This is the core of a 1.75 kg camera aircraft that stands on its tail to take off. Datum: x from the centre line, y aft of the nose, z up.

- Two carbon tubes, about 475 mm long, cross it unbroken at z -2.4: 10 mm round at y 261, 8 mm square at y 333.
- At x ±219 it continues the outer wings' section, y 216 to 381, 22 mm thick. Joint liners there reach 27.5 mm inward, y 229.5 to 348.5, with leads behind them.
- At each joint a rotor arm slides over both tubes' ends, between body and outer wing, and reaches 20 mm into the liner. Its socket and its catch need room behind the liner.
- An avionics tray, 63 mm wide at y 91 and 97 mm at y 259, enters from below; top at z -14.
- The 60 x 73 x 45 mm pack drops into that tray from above at y 216.5.
- A power tray, 91 mm wide, y 276 to 326, enters from above; floor at z -28.
- The nose joins on a plane leaning 17 degrees through y 65.5, z -17. Its frame has two pegs, 4 mm thick and 7 mm long, at x ±38, z -22.7.
- Two foam covers lie on seats at z 10: the front one is 70 mm wide at y 115 and 102 mm at y 264; from there a hatch, 107 to 104 mm wide, runs to y 356, with an 18 mm wide latch behind the rear tube. The hatch also reaches forward to y 174, 69 mm wide, over an opening in the front cover through which the pack passes. A third cover closes the lower bay.
- The airspeed probe's fin, 15 mm wide, y 74.5 to 103.5, is glued into the back, and its hose drops into the lower bay. A 5 mm hose tee is glued to that bay's roof at x -2, y 79.
- Each outer wing lifts 20 N at x 356.
- Light, and tolerant of knocks; 5,000 a year.

The body has to be light, take knocks and hold two tubes along their length. I mould it in expanded polypropylene, with the beads steamed round both tubes, so no spar has to be glued in afterwards. 5,000 a year pays for the tool.

Bays open up and down with 1.5 degrees of draft. The lower one is 3 to 4 mm wider on each side than the upper one, which leaves a ledge at z -14 for the avionics tray to be glued under. The upper bay ends at y 253.5 and the power bay starts at about 268. A beam of foam therefore stays round the front tube, and the tube crosses whole. That beam is only about 2 mm thick ahead of and behind the tube, so the tube does the carrying.

A side core forms each joint's recess and a 19 x 10 mm channel for the leads. Two 4.1 mm holes in the front face take the nose frame's pegs. The flanks swell to 184 mm and run into the wing roots.

CAD program (CadQuery, mm):

```python
"""Body. The sizes below use the brief's datum; the finished solid is then moved so that its origin lies midway between the tubes, at the brief's y 297."""

import math
import cadquery as cq

CHORD = 1.5  # edge land of foam mouldings, each side of the parting
FOAM_DRAFT = 1.5
INSIDE_R = 0.6
SEAM_Y, SEAM_Z, SEAM_LEAN = 65.5, -17, 17
SEAM = (SEAM_Y, 52.5, SEAM_LEAN, 4, 2.5, -2, -8.5, -15.5, -18.5, 46.5, -41, 32.5, -61, 18.5, -77.5, -80.5)
HULL = [
    SEAM,
    (95, 59, 11, 18, 15.5, 9, -0.5, -13, -16, 51, -38, 36, -56, 20, -68, -72),
    (125, 65.5, 6, 27, 24, 16, 4.5, -10.5, -13.5, 56, -34, 40, -51, 20, -63, -67),
    (160, 72.5, 2, 32.5, 29, 20.5, 8.5, -7, -10, 61, -30, 43, -47, 21, -58.5, -62.5),
    (178, 76.5, 0, 33.5, 30, 21, 9, -5.5, -8.5, 64, -27, 45, -44.5, 22, -56, -60),
    (186, 80.5, 0, 33.5, 29.5, 20.5, 9, -4.7, -7.7, 65, -25, 46, -43, 22, -54.5, -58),
    (194, 88, 0, 33.5, 29, 19.5, 8, -4.3, -7.3, 67, -23, 47, -41, 23, -53, -56.5),
    (212, 92, 0, 33.5, 29.5, 20.5, 10, 5, -12.5, 70, -22, 48, -38, 23, -50.5, -53.5),
    (245, 92, 0, 33.5, 29.5, 21, 13, 9, -14.5, 70, -21, 49, -34, 24, -44.5, -47),
    (285, 92, 0, 32, 29.5, 23, 12.5, 8, -13.3, 67, -20, 52, -32, 29, -38, -39),
    (320, 92, 0, 29, 27.5, 22, 9.5, 5, -10.5, 65, -17.5, 52, -30, 29, -34.5, -35),
    (355, 92, 0, 22.5, 21, 15, 5.5, 1.8, -5.6, 65, -11, 51, -21, 28, -26.5, -27.5),
    (372, 90, 0, 17.5, 16, 10.5, 4.5, 1, -2.2, 66, -6, 49, -15.5, 26, -20.5, -21.5),
    (381, 76, 0, 14.5, 13.5, 9.5, 5, 2, -2, 60, -5.5, 44, -12.5, 24, -16.5, -17.5),
    (392, 58, 0, 11, 10.3, 8, 5, 2.4, -1.6, 47, -5, 34, -9, 19, -11.5, -12.5),
    (407, 36, 0, 6.5, 6.2, 5.5, 4.3, 2.9, -1.1, 29, -3.5, 21, -5.5, 11, -7, -7.5),
    (416, 19, 0, 4.3, 4.2, 4, 3.6, 3.1, -0.9, 15, -1.7, 11, -2.3, 6, -2.8, -2.9),
    (418.5, 6, 0, 3.5, 3.5, 3.4, 3.3, 3.2, -0.8, 4.8, -0.9, 3.4, -1, 1.8, -1.1, -1.1),
]
FRAME_PEGS, FRAME_PEG = [(38, -6), (-38, -6)], (4, 7)  # across and up the seam's plane; diameter and length
INCIDENCE = -1.8
REFLEX = 0.075  # of the thickness: the section's rear is swept up by so much, which trims the wing at its cruising lift
TRAILING_Y = 380
ARM_X = 219


def wing_row(x):
    """Span, rise, bank, leading edge, trailing edge and thickness of the straight wing."""
    return x, 0, 0, 173 + 0.197 * x, 379 + 0.01 * x, 28.5 - 0.029 * x


SADDLE_WIDEST = 275
ROOT = (20, 237, 341.5, 3.3, 6.5)
RIM = (27.5, 229.5, 348.5, 3, 6)
ROOT_PLAY, RIB_WEB = 0.2, 1.4
JOINT_Z = -2.4  # the middle of the wing's section
SPAR, REAR_SPAR = (261, JOINT_Z), (333, JOINT_Z)  # y and z, as for the next two; an arm's pitching moment bends the two spars against each other
ARM_PLUG, CATCH = (283, JOINT_Z), (307, JOINT_Z)
SPAR_D = 10
REAR_SPAR_W = 8
REAR_SPAR_R = 0.8
SPAR_END = ARM_X + 19.5
REAR_SPAR_END = ARM_X + 16.5
PLUG_W = 15
PLUG_EAR = 11.5
CATCH_T = 3
CATCH_SLOT = 8.6
TRAY_Z = -14
SEAT_Z = 10
BELLY_BAY, TOP_BAY = [(28.5, 60), (50.5, 275)], [(30.5, 119), (45, 253.5)]
AVIONICS_COVER, BATTERY_COVER = [(35, 115), (51, 264)], [(53.5, 264), (52, 356)]
BATTERY_BAY, GUTTER_W, GUTTER_Z, BATTERY_FLOOR = (45.8, 268.7, 326.5), 50, -20, -28
SHELF_Z, TROUGH, TROUGH_Z, LATCH_WELL_Z = 5, (339.5, 351), 0, -12  # the foam over the rear spar, and the room behind it
LATCH_W = 18
PROBE_Y = 89
TEE_AT = (-2, 79)
TEE_BODY = 5
TEE_SEAT = 0.8
FIN = [(16, 7.6, 74.5, 103.5, 20), (17.8, 6.6, 76.2, 101.8, 19), (19.8, 5.2, 78.2, 99.3, 16.5), (23, 3.9, 80.3, 96, 11),
       (28, 3.3, 81, 94, 4), (38, 2.9, 81.4, 92.5, 0), (41, 2.6, 81.7, 91.9, 0), (42.6, 1.9, 82.7, 90.7, 0)]


def tan(angle):
    return math.tan(math.radians(angle))


def polar(r, angle):
    return r * math.cos(math.radians(angle)), r * math.sin(math.radians(angle))


def even(rows, count, by=2):
    """Rows at even steps of their first columns, on curves that pass through the given ones and never overshoot them."""
    run = [0]
    for a, b in zip(rows, rows[1:]):
        run.append(run[-1] + math.dist(a[:by], b[:by]))
    rates = [[(v - u) / (t - s) for u, v in zip(a, b)] for a, b, s, t in zip(rows, rows[1:], run, run[1:])]
    slopes = [rates[0], *([2 * p * q / (p + q) if p * q > 0 else 0 for p, q in zip(a, b)] for a, b in zip(rates, rates[1:])), rates[-1]]
    out = []
    for i in range(count):
        s = run[-1] * i / (count - 1)
        k = min(sum(r <= s for r in run) - 1, len(rows) - 2)
        h = run[k + 1] - run[k]
        t = (s - run[k]) / h
        out.append([(1 + 2 * t) * (1 - t) ** 2 * a + t * (1 - t) ** 2 * h * p + t * t * (3 - 2 * t) * b + t * t * (t - 1) * h * q
                    for a, b, p, q in zip(rows[k], rows[k + 1], slopes[k], slopes[k + 1])])
    return out


def spline(points, closed=False):
    return cq.Edge.makeSpline([cq.Vector(p) for p in points], periodic=closed, parameters=list(range(len(points) + closed)))


def prism(points, height):
    """A solid on the closed spline through the points, extruded upward."""
    outline = cq.Wire.assembleEdges([spline(points, closed=True)])
    return cq.Workplane(obj=cq.Solid.extrudeLinear(cq.Face.makeFromWires(outline), cq.Vector(0, 0, height)))


def oval(half, nose, tail, widest, full_nose=2, full_tail=2, count=32):
    """Points round a streamlined outline; fullness 2 is an ellipse, 6 nearly square."""
    points = []
    for k in range(count):
        c, s = polar(1, 180 + 360 * k / count)
        n, length = (full_tail, tail - widest) if s > 0 else (full_nose, widest - nose)
        r = (abs(c) ** n + abs(s) ** n) ** (-1 / n)
        points.append((half * r * c, widest + length * r * s))
    return points


def pad(plane, size, radius, length, draft=0):
    """A boss or pocket with round corners, from the plane along its normal."""
    sketch = cq.Sketch().rect(*size)
    if radius:
        sketch = sketch.vertices().fillet(radius)
    return cq.Workplane(plane).placeSketch(sketch).extrude(length, taper=draft)


def bay(plan, z, height, radius, draft=-FOAM_DRAFT):
    """A boss or pocket on a symmetric, tapering plan, from z up or down."""
    (w0, y0), (w1, y1) = plan
    way = 1 if height > 0 else -1
    sketch = cq.Sketch().polygon([(-w0, y0), (w0, y0), (w1, y1), (-w1, y1), (-w0, y0)]).vertices().fillet(radius)
    plane = cq.Plane(origin=(0, 0, z), xDir=(way, 0, 0), normal=(0, 0, way))
    return cq.Workplane(plane).placeSketch(sketch).extrude(abs(height), taper=draft)


SEAM_PLANE = cq.Plane(origin=(0, SEAM_Y, SEAM_Z), xDir=(1, 0, 0), normal=(0, -1, -tan(SEAM_LEAN)))  # its normal points to the nose


def hull_section(row):
    y, w, lean, *r = row
    crease = (r[4] + r[5]) / 2
    back = [(f * w, z) for f, z in zip((0, 0.3, 0.55, 0.78, 1), r[:5])]
    belly = [(w, r[5]), r[6:8], r[8:10], r[10:12], (0, r[12])]

    def spot(x, z):
        return cq.Vector(x, y + (crease - z) * tan(lean), z)

    top = [spot(-x, z) for x, z in back[:0:-1]] + [spot(x, z) for x, z in back]
    low = [spot(x, z) for x, z in belly] + [spot(-x, z) for x, z in belly[-2::-1]]
    return cq.Wire.assembleEdges([spline(top), cq.Edge.makeLine(top[-1], low[0]), spline(low), cq.Edge.makeLine(low[-1], top[0])])


def wing_z(y):
    return (TRAILING_Y - y) * tan(INCIDENCE)


def aerofoil(c, thickness):
    """Heights of the upper and the lower skin at the share c of the chord."""
    t = 5 * (0.2969 * c ** 0.5 - 0.126 * c - 0.3516 * c ** 2 + 0.2843 * c ** 3 - 0.1036 * c ** 4) * (thickness - 1)
    sag = REFLEX * thickness * (c / 0.75) ** 3 * 4 * (1 - c)
    return 1.14 * t + CHORD * c - sag, -0.86 * t - CHORD * c - sag


def wing_section(x, rise, bank, leading, trailing, thickness):
    up = cq.Vector(-polar(1, bank)[1], 0, polar(1, bank)[0])
    shares = [1 - polar(1, 90 * k / 11)[0] for k in range(12)]

    def spot(c, side):
        y = leading + c * (trailing - leading)
        return cq.Vector(x, y, rise + wing_z(y)) + up * aerofoil(c, thickness)[side]

    points = [spot(c, 0) for c in shares[::-1]] + [spot(c, 1) for c in shares[1:]]
    return cq.Wire.assembleEdges([spline(points), cq.Edge.makeLine(points[-1], points[0])])


def skin_z(y, side):
    """The wing's upper (1) or lower (-1) skin at the arm."""
    leading, trailing, thickness = wing_row(ARM_X)[3:]
    return wing_z(y) + aerofoil((y - leading) / (trailing - leading), thickness)[side < 0]


def saddle(outline, grow=0):
    """The outline, with draft from the joint's plane on its blunt tail."""
    half, front, rear, *fullness = outline
    return [(x, y + (y > rear - 8) * (half + grow - abs(x)) * tan(1.5)) for x, y in oval(half + grow, front - grow, rear + grow, SADDLE_WIDEST, *fullness)]


def saddle_prism(outline, grow=0):
    return prism([(x, y, -25) for x, y in saddle(outline, grow)], 50)


def skin_band(near, far):
    """The wing's section at the arm, grown by near at the joint's plane and by far beyond the rim."""
    sections = []
    for x, grow in ((-1, near), (29, far)):
        top, low = ([cq.Vector(x, y, skin_z(y, side) + side * grow) for y in range(226, 355, 8)] for side in (1, -1))
        sections.append(cq.Wire.assembleEdges([
            spline(top), cq.Edge.makeLine(top[-1], low[-1]), spline(low[::-1]), cq.Edge.makeLine(low[0], top[0])]))
    return cq.Workplane(obj=cq.Solid.makeLoft(sections, True))


def sideways(x, spot, way=1):
    """The plane at a place (y, z) of the joint, with its normal along the span and its x along the chord."""
    return cq.Plane(origin=(x, *spot), xDir=(0, 1, 0), normal=(way, 0, 0))


def level(x, y, z):
    return cq.Plane(origin=(x, y, z), xDir=(1, 0, 0), normal=(0, 0, 1))


def fin_section(z, half, front, rear, tilt, grow=0):
    return [(x, y, z + (y - PROBE_Y) * tan(tilt)) for x, y in oval(half + grow, front - grow, rear + grow, (front + rear) / 2 - 1, count=16)]


# The foam between a rib's flanges, behind its web
rib_channel = (
    skin_band(-1.9, -1.55)
    .cut(saddle_prism(ROOT, ROOT_PLAY + RIB_WEB))
    .edges()
    .filter(lambda edge: edge.Length() > ROOT[2] - ROOT[1] and 0 < edge.Center().x < RIM[0])
    .fillet(INSIDE_R)
)

# What a joint rib, and the socket's ears and the catch behind it, take out of the foam, from the joint's plane toward +x
rib_seat = (
    saddle_prism(RIM, 0.1)
    .cut(rib_channel)
    .union(pad(sideways(19, ARM_PLUG), (2 * PLUG_EAR + 7, 8), 3, 12, FOAM_DRAFT))
    .union(pad(sideways(19, (CATCH[0] - 2, CATCH[1])), (2 * CATCH_SLOT + 6, CATCH_T + 2.5), 1.5, 11, FOAM_DRAFT))
)

belly_bay = bay(BELLY_BAY, TRAY_Z, -75, 4).union(
    pad(level(*TEE_AT, TRAY_Z), (TEE_BODY + 0.1, TEE_BODY + 0.1), 0, TEE_SEAT, FOAM_DRAFT)
)

# All that the upper tool sinks into the body: bays, the covers' seats, the latch's and the probe's recess
half, front, rear = BATTERY_BAY
top_bays = (
    bay(TOP_BAY, TRAY_Z, 40, 5)
    .union(bay([(half, front), (half, rear)], BATTERY_FLOOR, 50, 3))
    .union(bay([(GUTTER_W, front + 1), (GUTTER_W, rear - 1.5)], GUTTER_Z, 45, 2))
    .union(bay([(GUTTER_W + 0.6, front - 0.3), (GUTTER_W + 0.6, front + 36)], BATTERY_FLOOR, 50, 1.5))
    .union(bay([(GUTTER_W, rear - 12), (GUTTER_W, TROUGH[0] + 4)], SHELF_Z, 25, 3))
    .union(bay([(GUTTER_W - 1, TROUGH[0]), (GUTTER_W - 1, TROUGH[1])], TROUGH_Z, 25, 3))
    .union(bay([(LATCH_W / 2 + 1, TROUGH[0]), (LATCH_W / 2 + 1, 369)], LATCH_WELL_Z, 40, 1.5))
    .union(bay([AVIONICS_COVER[0], (AVIONICS_COVER[1][0] + 1, AVIONICS_COVER[1][1] + 9)], SEAT_Z, 30, 7))
    .union(bay(BATTERY_COVER, SEAT_Z, 30, 7))
    .union(prism(fin_section(*FIN[0], grow=0.1), 20))
    .union(pad(level(0, PROBE_Y + 0.5, TRAY_Z), (8.6, 11), 4, 36, -FOAM_DRAFT))  # for the probe's hose
)

# What the side core takes out of the left stub: the rib's seat, all foam between its flanges and the rear spar, and the cable's channel
stub_slide = (
    pad(sideways(ARM_X, REAR_SPAR, -1), (REAR_SPAR_W + 3, 40), 0, RIM[0] + 1, FOAM_DRAFT)
    .intersect(saddle_prism(RIM, 0.1).translate((ARM_X, 0, 0)))
    .union(rib_seat.mirror("YZ").translate((ARM_X, 0, 0)))
    .union(pad(sideways(ARM_X - 19, ARM_PLUG, -1), (PLUG_W + 4, 10), 3, ARM_X - 19 - GUTTER_W + 1, 0.6))
)

hull = cq.Workplane(obj=cq.Solid.makeLoft([hull_section(row) for row in even(HULL, 44)]))
stub = cq.Workplane(obj=cq.Solid.makeLoft([wing_section(*wing_row(x)) for x in (45, ARM_X)], True))
body_skin = hull.union(stub).union(stub.mirror("YZ"))

spar = cq.Workplane("YZ", origin=(-SPAR_END, *SPAR)).circle(SPAR_D / 2).extrude(2 * SPAR_END)
rear_spar = pad(sideways(-REAR_SPAR_END, REAR_SPAR), (REAR_SPAR_W, REAR_SPAR_W), REAR_SPAR_R, 2 * REAR_SPAR_END)

d, length = FRAME_PEG
frame_pegs = cq.Workplane(SEAM_PLANE).pushPoints(FRAME_PEGS).circle((d + 0.1) / 2).extrude(-(length + 1))

# expanded polypropylene, moulded round both spars
result = (
    body_skin
    .cut(belly_bay)
    .cut(top_bays)
    .cut(stub_slide)
    .cut(stub_slide.mirror("YZ"))
    .cut(spar)
    .cut(rear_spar)
    .cut(frame_pegs)
    .translate((0, -(SPAR[0] + REAR_SPAR[0]) / 2, 0))
)
```
